I need the fixed pipe that takes the harness up through a robot's hollow slewing joint and keeps the joint's grease off the cables. Heights are from the underside of the base's deck, up positive. The pipe comes in from below and is located by a 100 mm bore from 0 to 27. Four M6 threads on a 124 circle open downward in the deck. From 37 to 207 a gear with a 104 bore turns round it. A 100 x 120 x 10 shaft seal runs on it from 209 to 219, at up to 16 rpm.

The harness twists inside and needs at least 85 mm between the bushes. A plastic bush snaps into each mouth: its spigot suits an 88 bore, and the back edge of its 88.8 bead sits 22 mm in. The only loads are seal drag and cables rubbing. 400 a year.

The seal and the locating bore set the outside at 100 mm, less 0.04 to slide in. That leaves 2 mm all round to the turning gear. The bushes set the bore at 88, so the wall is 6 mm, ample for seal drag.

I turn it in S235 and have it nitrocarburised and oxidised, which hardens the skin and keeps off rust. One chucking can cut the seal's track true to the flange face. Zinc plating doesn't suit that track: the lip wears through soft zinc, and the S235 under it is far below the 45 HRC that a shaft seal wants. The nitride layer is harder than that, but only some 0.015 mm thick. So the track is ground without lead beforehand, and only lightly polished afterwards, to Ra 0.2 to 0.8. The flange is 140 across and 8 thick, with four 6.6 holes on the 124 circle, and it bears on the deck from below. The slip fit lets grease down to that face, so I have it bedded in liquid gasket. Total length is 230, so the top ends 222 above the deck, 3 mm past the seal. A plain 0.5 chamfer leaves that end 98.96 across at its tip, while the seal's free lip can be some 2 mm under the shaft, so the edge can catch and cut it. The top therefore has a lead at 30 degrees down to 94.5, the usual size for a 100 mm shaft, with its edges rounded to 1 mm. That lead is 4.7 mm long, and its rounding starts 2 mm below the seal's upper face, but the lip faces the grease and runs lower down. The tip keeps 3.25 mm of wall. The top bush snaps in after the seal is on, as its collar would cover the lead.

Near each mouth a groove of 90 diameter starts 21.8 mm in, 0.2 before the bead's back edge, so the bush clicks home with a little play. The groove still leaves 5 mm of wall. A snap holds when the plastic shrinks in the cold, where a press fit would let go.

The model, in CadQuery:

```python
"""Cable pipe, flange down. z = 0 is the flange's lower face, 8 below the underside of the base's deck."""

import cadquery as cq

CLEARANCE = {3: 3.4, 4: 4.5, 5: 5.5, 6: 6.6, 8: 9, 10: 11, 12: 13.5, 16: 17.5, 20: 22}

LEAD_IN = 0.5
SLIP = 0.04  # shaft under bore
PIPE_FIXINGS = [(62, 0), (0, 62), (-62, 0), (0, -62)]
PIPE_BORE, PIPE_L = 88, 230
LEAD_D, LEAD_L, LEAD_R = 94.5, 4.73, 1  # the top's 30 degree lead, over which the seal's lip slides on, and the rounding of its edges
# Nitrocarburised and oxidised; the seal's track is ground without lead before that, and lightly polished to Ra 0.2 to 0.8 after it
CABLE_PIPE = [
    (PIPE_BORE / 2, 0),
    (140 / 2, 0),
    (140 / 2, 8),
    ((100 - SLIP) / 2, 8),
    ((100 - SLIP) / 2, PIPE_L - LEAD_L),
    (LEAD_D / 2, PIPE_L),
    (PIPE_BORE / 2, PIPE_L),
]
SKIRT_L = 28
BEAD_AT = 22
BEAD_PLAY = 0.2
PIPE_GROOVES = [(PIPE_BORE + 2, *ends) for ends in ((BEAD_AT - BEAD_PLAY, SKIRT_L), (PIPE_L - SKIRT_L, PIPE_L - BEAD_AT + BEAD_PLAY))]

pipe = cq.Workplane("XZ").polyline(CABLE_PIPE).close().revolve(360, (0, 0), (0, 1))

# A lead-in on the ends of the bore and on the flange's rim
pipe = pipe.edges(cq.selectors.RadiusNthSelector(0)).chamfer(LEAD_IN)
pipe = pipe.edges(cq.selectors.RadiusNthSelector(-1)).chamfer(LEAD_IN)

# The lead's two edges
pipe = (
    pipe.edges("%CIRCLE")
    .filter(lambda e: e.Center().z > PIPE_L - LEAD_L - 0.1 and e.radius() > PIPE_BORE / 2 + 1)
    .fillet(LEAD_R)
)

for d, z0, z1 in PIPE_GROOVES:
    pipe = pipe.cut(cq.Workplane("XY", origin=(0, 0, z0)).circle(d / 2).extrude(z1 - z0))

pipe = pipe.cut(cq.Workplane("XY").pushPoints(PIPE_FIXINGS).circle(CLEARANCE[6] / 2).extrude(8 + 1))

result = pipe
```
